The core of an eight-pole magnet rotor is built from 5 mm packs, 35 to a motor and 70,000 a year.
- Shaft: 48 mm seat with a keyway 6 wide and 2.5 deep. The packs are pressed on and must not turn under 140 N m.
- Magnet tiles with an inside radius of 53.03 mm are glued round the outside, eight poles, the first centred on the keyway.
- The stator's sheets, of 0.5 mm electrical steel, leave discs of up to 116 mm as waste.
- The 175 mm core, without its shaft, may have 0.013 kg m² of inertia at most.
- Flux passes from pole to pole behind the magnets.

Ten 0.5 mm sheets, bonded, make one 5 mm pack. The same progressive die that stamps the stator's sheets cuts these from the discs in their bores, so the M400-50A costs no extra strip.

At 106 mm across, a solid core would have 0.016 kg m². Eight windows bring it to about 0.011. Each lies under the middle of a pole, between spokes 5 mm wide, and leaves at least 8 mm of rim behind the magnets for the flux. The spokes stand between poles, where that flux is strongest.

The bore is 47.94 mm, a grip of 0.06 on the shaft. A tab 5.8 mm wide enters the keyway, lines up the packs and backs the press fit. Its tip stops 0.4 mm short of the keyway's floor, so the bore alone centres the pack.

The part in FreeCAD (millimetres):

```python
"""Rotor lamination."""

import math
import FreeCAD as App
import Part
from FreeCAD import Vector

SHEET_T = 0.5  # strip M400-50A to EN 10106, varnished on both sides, for stator and rotor
CORE_SEAT_D = 48
KEY_W, KEY_DEPTH = 6, 2.5
CORE_D, CORE_GRIP = 106, 0.06
PACK_T = 10 * SHEET_T
POLES, WINDOW_FROM, WINDOW_TO, SPOKE_W = 8, 29, 44, 5


def slope(angle):
    return math.tan(math.radians(angle))


def outline(points):
    """A face through the points, with the corners rounded to their radius."""
    arcs = []
    for i, (x, y, radius) in enumerate(points):
        corner = Vector(x, y, 0)
        before, after = points[i - 1], points[(i + 1) % len(points)]
        to_before = (Vector(before[0], before[1], 0) - corner).normalize()
        to_after = (Vector(after[0], after[1], 0) - corner).normalize()
        half = to_before.getAngle(to_after) / 2
        inward = (to_before + to_after).normalize()
        setback = radius / math.tan(half)
        arcs.append((
            corner + to_before * setback,
            corner + inward * (radius / math.sin(half) - radius),
            corner + to_after * setback,
        ))
    edges = []
    for i, (start, middle, end) in enumerate(arcs):
        edges.append(Part.Arc(start, middle, end).toShape())
        edges.append(Part.LineSegment(end, arcs[(i + 1) % len(arcs)][0]).toShape())
    return Part.Face(Part.Wire(edges))


CORE_BORE_R = (CORE_SEAT_D - CORE_GRIP) / 2
TAB_W, TAB_TIP = KEY_W - 0.2, CORE_SEAT_D / 2 - KEY_DEPTH + 0.4


def window():
    """One of the holes that lower the rotor's inertia, under the middle of a pole."""
    side = [(r, r * slope(180 / POLES) - SPOKE_W / 2 / math.cos(math.radians(180 / POLES))) for r in (WINDOW_FROM - 1, WINDOW_TO - 2)]
    (x0, y0), (x1, y1) = side
    return [(x0, -y0, 2), (x1, -y1, 3), (WINDOW_TO + 1, 0, 30), (x1, y1, 3), (x0, y0, 2), (WINDOW_FROM + 0.5, 0, 20)]


hole = outline(window()).extrude(Vector(0, 0, PACK_T))
holes = [hole.rotated(Vector(0, 0, 0), Vector(0, 0, 1), i * 360 / POLES) for i in range(POLES)]

sheet = Part.makeCylinder(CORE_D / 2, PACK_T)
sheet = sheet.cut([Part.makeCylinder(CORE_BORE_R, PACK_T)] + holes)

tab_end = TAB_TIP + KEY_DEPTH + 2
tab = outline([
    (TAB_TIP, -TAB_W / 2, 0.5),
    (tab_end, -TAB_W / 2, 0.5),
    (tab_end, TAB_W / 2, 0.5),
    (TAB_TIP, TAB_W / 2, 0.5),
]).extrude(Vector(0, 0, PACK_T))
sheet = sheet.fuse(tab).removeSplitter()

result = sheet
Part.show(result)
```
